- Guides a 6 mm steel anti-roll bar that runs across the front of a small robot, and lets it turn quietly without grease.
- Datum: the steel face it stands on, directly under the bar; y points rearward, mm.
- The bar's axis is 19 above the face. The bar is already in place when this piece is fitted from behind.
- As its arms swing, the bar turns and moves rearward by up to 1.3.
- It pushes up or down with up to 200 N.
- The bar is straight for only 5 on the outboard side of the middle; then its bend begins.
- The face is 3 mm steel with M4 threads at y 11 and 21.
- Height is free up to 80. Dust, room temperature.
- Yearly need: 4,000.

Steel turning in acetal needs no grease and makes no noise, so the piece is its own bearing. It is laser-cut from 10 mm plate, which just covers the straight part of the bar, and drilled on edge for the screws.

The slot is 6.2 high and open to the front, so the fork slips over the bar from behind. It runs 2 mm past the bar's rest position, which covers the 1.3 of movement.

At 200 N the pressure is 200 / (6 × 10) = 3.3 MPa. The lip above the slot is 4.9 thick; with a lever of 5 it sees about 25 MPa, which acetal bears.

Two long M4 screws pass down through the full height of 27 behind the slot. They clamp the fork to the steel face.

The part in CadQuery (millimetres):

```python
"""Roll bar fork. The anti-roll bar turns in its slot, and slides back a little as its arms swing."""

import cadquery as cq

CLEAR = {3: 3.4, 4: 4.5, 5: 5.5, 6: 6.6}
CASTER_H = 84
BRIDGE_T = 3
BRIDGE_TOP = CASTER_H + BRIDGE_T
ROLL_BAR_D = 6
ROLL_BAR_Z = 106
ROLL_BAR_SLIDE = 2
ROLL_FORK = (10, 32, 27)
ROLL_FORK_NOSE = 5
ROLL_FORK_SCREWS = (11, 21)

width, length, height = ROLL_FORK
slot_h = ROLL_BAR_D + 0.2

slot = (
    cq.Workplane("YZ")
    .center(-ROLL_FORK_NOSE, ROLL_BAR_Z - BRIDGE_TOP)
    .slot2D(2 * (ROLL_FORK_NOSE + ROLL_BAR_SLIDE) + slot_h, slot_h)
    .extrude(width / 2, both=True)
)
screws = (
    cq.Workplane("XY")
    .pushPoints([(0, y) for y in ROLL_FORK_SCREWS])
    .circle(CLEAR[4] / 2)
    .extrude(height)
)
fork = (
    cq.Workplane("YZ")
    .center(-ROLL_FORK_NOSE, 0)
    .rect(length, height, centered=False)
    .extrude(width / 2, both=True)
    .cut(slot)
    .edges("|X and <Y")
    .chamfer(1)
    .cut(screws)
)

result = fork
```
